A lifting frame in a warehouse robot rises 60 mm on screws. Four of these posts keep side forces off the screws. Heights are from the top of the base plate.

1. Base: 15 mm aluminium plate with a 14 mm bore, reachable from below.
2. Frame: a greased bronze bush, 20 mm bore, 76 mm long. Its foot is at 102 mm when down and at 162 mm when up.
3. When down, the frame must be able to rest on the posts through 2 mm buffer washers of 32 mm outside diameter, about 125 N each.
4. Side force in a hard stop: 830 N on the frame. Assume that two posts take it.
5. A disc passes over the post at 207 mm.
6. Many lifts an hour for years, in dust.
7. Needed: 1,200 a year.

The post is a wearing journal on a stiff foot. It is turned from C45 bar, which can be induction-hardened where the bush runs, then ground and hard-chromed against dust and wear. A centre in the top serves for turning and grinding: a cone of 60°, 4.25 mm wide at the mouth, with a 2 mm pilot hole that keeps the machine centre's tip free. A plain cone 4 mm wide and 2 mm deep would have 90°, and a 60° machine centre would stand in it on its tip and find no seat.

The running part is 19.9 mm, 0.1 under the bush. It ends at 202 mm, 5 mm below the disc, so with the frame up about 40 mm of post is still in the bush. The force then acts some 82 mm above the step: 415 N × 82 mm / 774 mm³ = 44 MPa.

Below 100 mm the post is 32 mm thick. That stiffens the lower half and makes a shoulder for the buffer, whose top then meets the bush's foot at 102 mm.

A 14 mm spigot locates the post in the plate. It is 14.5 mm long, 0.5 mm less than the plate, so an M8 screw and washer from below clamp the plate and not the spigot.

The model, in FreeCAD:

```python
"""Guide post."""

import FreeCAD as App
import Part
from FreeCAD import Vector

CLEARANCE = 20
FLOOR_T = 5
FLOOR_Z = CLEARANCE + FLOOR_T
PAD = (30, 104, 27)
SHIM = (26, PAD[1], 1)                                      # the base plate lies on four welded pads, levelled by shims of 0.5 to 1.5
PLATE_T, BASE_Z = 15, FLOOR_Z + PAD[2] + SHIM[2]
BASE_TOP = BASE_Z + PLATE_T
BUFFER_T = 2
END_THREAD = 18
POST_D = 20
POST_SPIGOT_D = 14
POST_TOP = 270
BUSH_Z = 170
POST_SHOULDER, POST_L = BUSH_Z - BUFFER_T - BASE_TOP, POST_TOP - BASE_TOP
POST_OUTSIDE = [(13, -14.5), (POST_SPIGOT_D - 0.02, -14), (POST_SPIGOT_D - 0.02, 0), (31, 0), (32, 0.5), (32, POST_SHOULDER - 0.5), (31, POST_SHOULDER),
                (POST_D + 0.9, POST_SHOULDER), (POST_D - 0.1, POST_SHOULDER + 0.5), (POST_D - 0.1, POST_L - 1.5), (17, POST_L)]
PITCH = {3: 0.5, 4: 0.7, 5: 0.8, 6: 1, 8: 1.25}


def half_section(*runs):
    """The section of a round piece, from runs of (diameter, height)."""
    points = [Vector(d / 2, 0, z) for run in runs for d, z in run]
    return Part.Face(Part.makePolygon(points + points[:1]))


def blind_thread(d, depth):
    """A tapped hole down from z = 0, with its tap drill and the drill's point."""
    core, end = round(d - PITCH[d], 1), depth + 2 * PITCH[d]
    section = half_section([(0, 0), (d, 0), (d, -depth), (core, -depth), (core, -end), (0, -end - 0.18 * core)])
    return section.revolve(Vector(0, 0, 0), Vector(0, 0, 1), 360)


post = half_section([(0, POST_OUTSIDE[0][1])], POST_OUTSIDE, [(0, POST_L)]).revolve(Vector(0, 0, 0), Vector(0, 0, 1), 360)

centre = half_section([(0, POST_L), (4.25, POST_L), (2, POST_L - 1.95), (2, POST_L - 3.9), (0, POST_L - 4.5)])      # centre for turning and grinding: 60 degrees, with a pilot hole
post = post.cut(centre.revolve(Vector(0, 0, 0), Vector(0, 0, 1), 360))

thread = blind_thread(8, END_THREAD)
thread.Placement = App.Placement(Vector(0, 0, POST_OUTSIDE[0][1]), App.Rotation(Vector(1, 0, 0), 180))
post = post.cut(thread)

result = post
Part.show(result)
```
